Behind the order console's sloping front, one part must hold touchscreen, card reader and camera, and take a 100 N push on them to the door. 150 a year.

Datum: middle of the front's face, x right, y up the slope. The shell is 489 x 207 inside. The flat door behind leans 21 degrees to the face, and is 20 mm from its top edge, at y 105.

All units end in one plane, 23 behind the face, with M4 threads: screen 75 x 75 about (-70, 0); reader (131, 10), (211, -40); camera, 30 across, (191, 66). Plugs leave backward near (40, -27) and (135, -27). Six M3 standoffs on the front's back end in that plane too, at x -238.5, 100, 238.5 and y -48, 38. Front and shell have no other hold on the door than through them and this part.

Four ST4.2 tapping screws come through the door at x -200 and 140, 54 below the top edge, and x -90 and 200, 198 below, measured plumb.

Since all three units end in one plane, a single flat web can carry them. The work is in getting their push to a leaning door. I fold 2 mm galvanised sheet into a web with two legs of unequal length, each ending in a foot of about 24 mm bent to the door's angle. Where both legs stand behind it, a push then runs down them, and little of it reaches the front's shell.

The lower leg runs the full 487 mm. The upper one stops at x 166, because the camera sits above its fold; there a tongue of the web reaches up behind the camera instead. So part of a push on the camera, or on the reader's right side, goes through the standoff at (238.5, 38) into the shell, which stands on the door too.

Unit screws get 5 mm holes, so each unit can be centred in its cut-out. The standoffs' holes are 3.6. The feet have 3.3 mm pilots for tapping screws driven from inside the door. Two 60 x 28 slots let the plugs through.

The part in FreeCAD (millimetres):

```python
"""Unit carrier."""

import math
import FreeCAD as App
import Part
from FreeCAD import Vector

SKIN = 1.5
PLATE = 2
PILOT = 3.3
CLEAR = 5
CONSOLE = (492, 210)
CONSOLE_TILT, CONSOLE_STAND = 21, 20  # lean, and the top edge's distance from the door
CONSOLE_SCREWS = [(-200, -54), (140, -54), (-90, -198), (200, -198)]  # from inside the door
CARRIER_SCREWS, CARRIER_LEGS, CARRIER_FOOT, UNIT_BACK = [(x, y) for x in (-238.5, 100, 238.5) for y in (-48, 38)], (-60, 50), 22, -23  # behind the fascia's face
SCREEN_AT = (-70, 0)
READER_AT = (171, -26)
CAMERA_AT = (191, 66)
sin, cos, tan = (lambda a: math.sin(math.radians(a))), (lambda a: math.cos(math.radians(a))), (lambda a: math.tan(math.radians(a)))
X, Y, Z = Vector(1, 0, 0), Vector(0, 1, 0), Vector(0, 0, 1)
CLEARANCE = {3: 3.4, 4: 4.5, 5: 5.5, 6: 6.6, 8: 9}


def corners(dx, dy, x=0, y=0):
    return [(x + i * dx / 2, y + j * dy / 2) for i in (-1, 1) for j in (-1, 1)]


def on_top(points, z):
    return [Vector(x, y, z) for x, y in points]


def on_front(points, y):
    return [Vector(x, y, z) for x, z in points]


def drill(places, d, depth, way=-Z):
    return [Part.makeCylinder(d / 2, depth, at, way) for at in places]


def slots(places, length, width, depth):
    x, r = (length - width) / 2, width / 2
    outline = Part.Wire([
        Part.makeLine(Vector(-x, -r, 0), Vector(x, -r, 0)),
        Part.Arc(Vector(x, -r, 0), Vector(x + r, 0, 0), Vector(x, r, 0)).toShape(),
        Part.makeLine(Vector(x, r, 0), Vector(-x, r, 0)),
        Part.Arc(Vector(-x, r, 0), Vector(-x - r, 0, 0), Vector(-x, -r, 0)).toShape(),
    ])
    slot = Part.Face(outline).extrude(Z * -depth)
    return [slot.translated(at) for at in places]


def rounded(width, height, radius, x, y, z0, z1):
    """A rectangular plate with round corners."""
    plate = Part.makeBox(width, height, z1 - z0, Vector(x - width / 2, y - height / 2, z0))
    return plate.makeFillet(radius, [e for e in plate.Edges if e.BoundBox.ZLength > (z1 - z0) / 2])


def folded(points, t):
    """The section of a folded sheet, in y and z: one side follows the points, the metal lies to their left, and each corner has the inside radius t."""
    points = [Vector(0, y, z) for y, z in points]
    ways = [(b - a).normalize() for a, b in zip(points, points[1:])]
    sides = []
    for shift in (0, t):
        start = points[0] + X.cross(ways[0]) * shift
        at, edges = start, []
        for corner, a, b in zip(points[1:], ways, ways[1:]):
            turn = math.copysign(1, a.cross(b).x)
            radius = t + t * (turn > 0)
            centre = corner - a * (radius * math.tan(a.getAngle(b) / 2)) + X.cross(a) * (radius * turn)
            first, middle, last = [centre - X.cross(way) * (radius * turn - shift) for way in (a, (a + b).normalize(), b)]
            edges += [Part.makeLine(at, first), Part.Arc(first, middle, last).toShape()]
            at = last
        end = points[-1] + X.cross(ways[-1]) * shift
        sides.append((start, end, edges + [Part.makeLine(at, end)]))
    (start, end, edges), (other_start, other_end, other_edges) = sides
    return Part.Face(Part.Wire(edges + [Part.makeLine(end, other_end)] + other_edges[::-1] + [Part.makeLine(other_start, start)]))


def along_x(section, x0, x1):
    """Extrudes a section that is drawn in y and z."""
    return section.translated(X * x0).extrude(X * (x1 - x0))


FASCIA_AT = App.Placement(Vector(0, -CONSOLE_STAND, 0) + Vector(0, -sin(CONSOLE_TILT), -cos(CONSOLE_TILT)) * (CONSOLE[1] / 2), App.Rotation(X, 90 - CONSOLE_TILT))


def on_door(y):
    """Where the door lies behind a height of the fascia, as y and z."""
    return y, -CONSOLE_STAND / cos(CONSOLE_TILT) - (CONSOLE[1] / 2 - y) * tan(CONSOLE_TILT)


UNITS = {"Touchscreen": (SCREEN_AT, corners(75, 75)), "Payment reader": (READER_AT, [(-40, 36), (40, -14)]), "Camera": (CAMERA_AT, [(0, 0)])}  # place and threads; the screen's are VESA 75, M4
UNIT_SCREWS = [(at[0] + x, at[1] + y) for at, holes in UNITS.values() for x, y in holes]


def make_unit_carrier():
    """Its feet take a push on screen or reader straight to the door."""
    w, back, (low, high), leg_end = CONSOLE[0] / 2 - SKIN - 1, UNIT_BACK - PLATE, CARRIER_LEGS, CAMERA_AT[0] - 25
    lower = [on_door(low - CARRIER_FOOT), on_door(low), (low, back)]
    carrier = along_x(folded(lower + [(high, back), on_door(high), on_door(high + CARRIER_FOOT)], PLATE), -w, leg_end)
    carrier = carrier.fuse([
        along_x(folded(lower + [(high - 3 * PLATE, back)], PLATE), leg_end, w),
        rounded(30, 50, 6, CAMERA_AT[0], CAMERA_AT[1] - 14, back, UNIT_BACK),
    ]).removeSplitter()
    to_fascia = FASCIA_AT.inverse()
    holes = drill(on_top(UNIT_SCREWS, UNIT_BACK), CLEAR, PLATE)
    holes += drill(on_top(CARRIER_SCREWS, UNIT_BACK), CLEARANCE[3] + 0.2, PLATE)
    holes += drill([to_fascia.multVec(at) for at in on_front(CONSOLE_SCREWS, 0)], PILOT, PLATE, to_fascia.Rotation.multVec(-Y))
    holes += slots([Vector(x, -27, UNIT_BACK) for x in (40, 135)], 60, 28, PLATE)  # for the plugs
    return carrier.cut(holes)


result = make_unit_carrier()
Part.show(result)
```
